This plate closes a bench machine's base from below and carries its electrics. Four feet share 60 kg. Positions are (x, y) in mm from the centre plane and the machine's front.

M4 screws from below: sides (±209, 105/250/395/535), cross members (±56, 76/572), power supply 50×150 about (141, 407).
M4 from above: drivers (−155, 134/246/259/371/384/496), relay (−83, 90/150), earths (110, 521/531/541/551).
M3 from above: board (83/173, 120/185/250), solenoid (68, 405/435).
Underneath: feet, M5 (±175, 105/530); front panel, M4 (±70/±200, 31), with an earth stud rising at (118, 31); hatch lid, M3 67×97 about (0, 505).

A 57 mm square motor at (0, 520) must drop out, with finger room ahead of it. A 60 mm rear fan draws air from below. The plate lies between y 20 and 578, within 436 mm, or 448 mm ahead of y 70. 300 a year.

This plate is flat and full of holes, so it is laser-cut, then tapped in a jig. Steel 5 mm thick gives an M4 screw seven turns of thread, and the electrics need no nuts. Zinc plating leaves the earth screws a conducting surface.

The outline keeps 0.3 mm from the sides. A notch 44 mm wide in the front edge clears the earth stud and its lug.

The hatch is 60 × 90 mm: 1.5 mm clear on each side of the motor, and 31.5 mm in front of it for fingers at the plug. Twenty slots of 5 × 36 mm let in air. Together they open about 3,500 mm², more than the whole face of a 60 mm fan's bore, so the plate doesn't throttle it. They lie between the drivers and the board, where nothing covers them.

The model, in build123d:

```python
"""Floor plate. Carries the electrics and closes the base from below; the Y motor comes out through its hatch.
The origin lies in the centre plane, on the underside, 324 mm behind the machine's front; y points to the rear and z up"""

import itertools
import math
from typing import NamedTuple
from build123d import *

PITCH = {3: 0.5, 4: 0.7, 5: 0.8, 6: 1.0}  # ISO 261 coarse
TAP_DRILL = {3: 2.5, 4: 3.3, 5: 4.2, 6: 5.0}
CLEARANCE = {3: 3.4, 4: 4.5, 5: 5.5, 6: 6.6}  # ISO 273 medium
COUNTERBORE = {3: 6.2, 4: 8.0, 5: 9.5, 6: 11.0}
SUNK_HEAD = {3: (6.72, 2), 4: (8.96, 2.5), 5: (11.2, 3)}  # ISO 10642: across, key
DRILL_ANGLE = 140
LEAD_IN = 0.4
BASE_W = 452
SIDE_FRONT, SIDE_REAR = 70, 578
SIDE_WALL = 8
FLOOR_T, FLOOR_FRONT = 5, 20.5
FLOOR_SCREW_X, FLOOR_SCREW_Y = 209, (105, 250, 395, 535)
FOOT_X = 175
FOOT_Y = (105, 530)
VENT_SIZE, VENT_PITCH, VENT_COUNT, VENT_Y = (5, 36), 12, 10, (150, 200)  # air intake in the floor
MEMBER_T = 12
MEMBER_FOOT_X = 56
CHEEK_T = 2
CONSOLE_W = BASE_W - 2 * CHEEK_T
PANEL_SCREW_X, PANEL_SCREW_Y = (-200, -70, 70, 200), 31
SUPPLY_AT = (141, 407)
SUPPLY_PITCH = (50, 150)
DRIVER_X = -155
DRIVER_Y = {"Z": 190, "X": 315, "Y": 440}
DRIVER_PITCH = 112
RELAY_AT = (-83, 120)
RELAY_PITCH = 60
SOLENOID_AT = (68, 420)
SOLENOID_PITCH = 30
EARTH_X, EARTH_Y = 110, {"supply": 521, "front panel": 531, "inlet": 541, "rear panel": 551}
EARTH_NOTCH = (108, 152, 38)
BOARD_AT = (128, 185)
BOARD_PITCH = (90, 130)
LANE = 28  # rail centres
RAIL_PITCH = 40
RAIL_END = 6
CARRIAGE_L = 110
MOTOR_WINDOW = 60
HATCH_SIZE = (90, MOTOR_WINDOW)
HATCH_BESIDE = -15
LID_PITCH = (97, 67)
TEETH = 20
BELT_PITCH = 3
MM_A_TURN = TEETH * BELT_PITCH
Y_SEAT = 101
TABLE_POSE = -15
SIDE_L, SIDE_MID = SIDE_REAR - SIDE_FRONT, (SIDE_REAR + SIDE_FRONT) / 2
BED_L = SIDE_L - 2 * MEMBER_T
REAR = (0, 1, 0)
UP = (0, 0, 1)


class Stage(NamedTuple):
    """One belt-driven axis."""
    name: str
    frame: Location  # x along the travel, z up from the rail seat
    fixed: str
    moving: str
    travel: float
    middle: float
    pose: float
    lanes: tuple
    motor_at: float
    belt_length: float
    home: int
    jack_at: float

    @property
    def idler_at(self):
        return self.motor_at - (self.belt_length - MM_A_TURN) / 2

    @property
    def reach(self):
        """From the middle of the travel to the carriage's end at either limit."""
        return self.travel / 2 + CARRIAGE_L / 2

    @property
    def standoff(self):
        """The travel lies off the channel's middle, so one buffer stands this far out from the carriage."""
        return 2 * self.middle

    @property
    def rail_screws(self):
        return math.ceil(2 * self.reach / RAIL_PITCH)

    @property
    def rail_length(self):
        return (self.rail_screws - 1) * RAIL_PITCH + 2 * RAIL_END

    @property
    def range(self):
        return [self.middle - self.pose + side * self.travel / 2 for side in (-1, 1)]


Y_AXIS = Stage("Y", Plane((0, SIDE_MID, Y_SEAT), REAR, UP).location, "frame", "table", 300, 16, TABLE_POSE, (-LANE, LANE), 196, 786, -1, -BED_L / 2 - 4)


def pm(size):
    return (-size, size)


def grid(*rows):
    """Every combination of the given coordinates; a single number is a row of one."""
    return list(itertools.product(*(row if isinstance(row, (tuple, list)) else (row,) for row in rows)))


def evenly(count, pitch, middle=0):
    return [middle + (k - (count - 1) / 2) * pitch for k in range(count)]


def both_sides(half):
    """An outline from its right half."""
    return [*half, *((-p[0], *p[1:]) for p in reversed(half))]


def rectangle(x0, x1, y0, y1, r=0):
    return [(x0, y0, r), (x1, y0, r), (x1, y1, r), (x0, y1, r)]


def centred(size, at=(0, 0), r=0):
    return rectangle(at[0] - size[0] / 2, at[0] + size[0] / 2, at[1] - size[1] / 2, at[1] + size[1] / 2, r)


def sketch_of(corners, *voids, on=Plane.XY):
    """A sketch through corners (x, y) or (x, y, radius), less any voids."""
    with BuildSketch(on) as sketch:
        for outline in (corners, *voids):
            with BuildSketch(mode=Mode.ADD if outline is corners else Mode.SUBTRACT) as loop:
                Polygon(*(p[:2] for p in outline), align=None)
                for x, y, r in (p for p in outline if len(p) > 2 and p[2]):
                    fillet(loop.vertices().sort_by_distance((x, y, 0))[0], r)
    return sketch.sketch


def turned(profile, mode=Mode.ADD):
    """Revolves a half section (radius, height) about the z axis."""
    revolve(sketch_of(profile, on=Plane.XZ), axis=Axis.Z, mode=mode)


class Holes(NamedTuple):
    """A pattern of like holes: where they start, the way they go in, and how far the full size reaches."""
    kind: str
    d: float
    at: list
    into: tuple
    depth: float
    through: bool = True
    sunk: float = 0

    @property
    def drilled(self):
        """Diameter and depth of the drill's cylinder."""
        if self.kind == "tapped":
            return TAP_DRILL[self.d], self.depth + (0 if self.through else 3 * PITCH[self.d])
        if self.kind == "reamed":
            return round(self.d, 1) - 0.2, self.depth + (0 if self.through else 0.5)
        return self.d if self.kind == "plain" else CLEARANCE[self.d], self.depth


def clear(m, at, into, depth):
    return Holes("clearance", m, at, into, depth)


def tapped(m, at, into, depth, through=False, relief=0):
    return Holes("tapped", m, at, into, depth, through, relief)


def hole_section(holes):
    """Half the section of one hole, from its mouth down."""
    d, deep = holes.drilled
    r, full = d / 2, holes.d / 2
    cone = math.tan(math.radians(90 - DRILL_ANGLE / 2))
    if holes.kind == "tapped" and holes.sunk:
        wide = CLEARANCE[holes.d] / 2
        wall = [(wide, 0), (wide, -holes.sunk), (full, (full - wide) * cone - holes.sunk), (full, -holes.depth)]
    elif holes.kind == "tapped":
        wall = [(full, 0), (full, -holes.depth)]
    elif holes.kind == "reamed":
        wall = [(full + LEAD_IN, 0), (full, -LEAD_IN), (full, -holes.depth)]
    elif holes.kind == "counterbored":
        wall = [(COUNTERBORE[holes.d] / 2, 0), (COUNTERBORE[holes.d] / 2, -holes.sunk), (r, -holes.sunk), (r, -deep)]
    elif holes.kind == "countersunk":
        wall = [(SUNK_HEAD[holes.d][0] / 2, 0), (r, r - SUNK_HEAD[holes.d][0] / 2), (r, -deep)]
    else:
        wall = [(r, 0), (r, -deep)]
    end = [(0, -deep)] if holes.through else [(r, -holes.depth), (r, -deep), (0, -deep - r * cone)]
    return [(0, 0), *wall, *end]


def drill(patterns):
    """Cuts patterns of holes into the piece that is being built."""
    for holes in patterns.values():
        with BuildPart() as cutter:
            turned(hole_section(holes))
        with Locations(*(Plane(p, z_dir=-Vector(holes.into)) for p in holes.at)):
            add(cutter.part, mode=Mode.SUBTRACT)


MEMBER_Y = evenly(2, SIDE_L - MEMBER_T, SIDE_MID)
FLOOR_OUTLINE = both_sides([(CONSOLE_W / 2 - 0.3, FLOOR_FRONT - SIDE_MID, 1), (CONSOLE_W / 2 - 0.3, SIDE_FRONT - 0.3 - SIDE_MID, 1),
                            (BASE_W / 2 - SIDE_WALL - 0.3, SIDE_FRONT - 0.3 - SIDE_MID), (BASE_W / 2 - SIDE_WALL - 0.3, SIDE_REAR - SIDE_MID, 1)])
FLOOR_OUTLINE += [(x, y - SIDE_MID, 1) for x, ys in zip(EARTH_NOTCH, ((FLOOR_FRONT, EARTH_NOTCH[2]), (EARTH_NOTCH[2], FLOOR_FRONT))) for y in ys]
FLOOR_VENTS = [centred(VENT_SIZE, (x, y - SIDE_MID), 2) for x, y in grid(evenly(VENT_COUNT, VENT_PITCH), VENT_Y)]
FLOOR_HATCH_AT = Y_AXIS.motor_at + HATCH_BESIDE
FLOOR_HATCH = centred(HATCH_SIZE[::-1], (0, FLOOR_HATCH_AT), 2)


def on_floor(xs, ys, z=0):
    return [(x, y - SIDE_MID, z) for x, y in grid(xs, ys)]


FLOOR_HOLES = {
    "sides": clear(4, on_floor(pm(FLOOR_SCREW_X), FLOOR_SCREW_Y), UP, FLOOR_T),
    "cross members": clear(4, on_floor(pm(MEMBER_FOOT_X), MEMBER_Y), UP, FLOOR_T),
    "supply": clear(4, on_floor(evenly(2, SUPPLY_PITCH[0], SUPPLY_AT[0]), evenly(2, SUPPLY_PITCH[1], SUPPLY_AT[1])), UP, FLOOR_T),
    "feet": tapped(5, on_floor(pm(FOOT_X), FOOT_Y), UP, FLOOR_T, True),
    "front panel": tapped(4, on_floor(PANEL_SCREW_X, PANEL_SCREW_Y), UP, FLOOR_T, True),
    "drivers": tapped(4, on_floor(DRIVER_X, [y for mid in DRIVER_Y.values() for y in evenly(2, DRIVER_PITCH, mid)]), UP, FLOOR_T, True),
    "relay": tapped(4, on_floor(RELAY_AT[0], evenly(2, RELAY_PITCH, RELAY_AT[1])), UP, FLOOR_T, True),
    "earth": tapped(4, on_floor(EARTH_X, list(EARTH_Y.values())), UP, FLOOR_T, True),
    "motor lid": tapped(3, grid(pm(LID_PITCH[1] / 2), evenly(2, LID_PITCH[0], FLOOR_HATCH_AT), 0), UP, FLOOR_T, True),
    "solenoid": tapped(3, on_floor(SOLENOID_AT[0], evenly(2, SOLENOID_PITCH, SOLENOID_AT[1])), UP, FLOOR_T, True),
    "board": tapped(3, on_floor(evenly(2, BOARD_PITCH[0], BOARD_AT[0]), evenly(3, BOARD_PITCH[1] / 2, BOARD_AT[1])), UP, FLOOR_T, True)}

with BuildPart() as floor:
    extrude(sketch_of(FLOOR_OUTLINE, FLOOR_HATCH, *FLOOR_VENTS), FLOOR_T)
    drill(FLOOR_HOLES)

result = floor.part
```
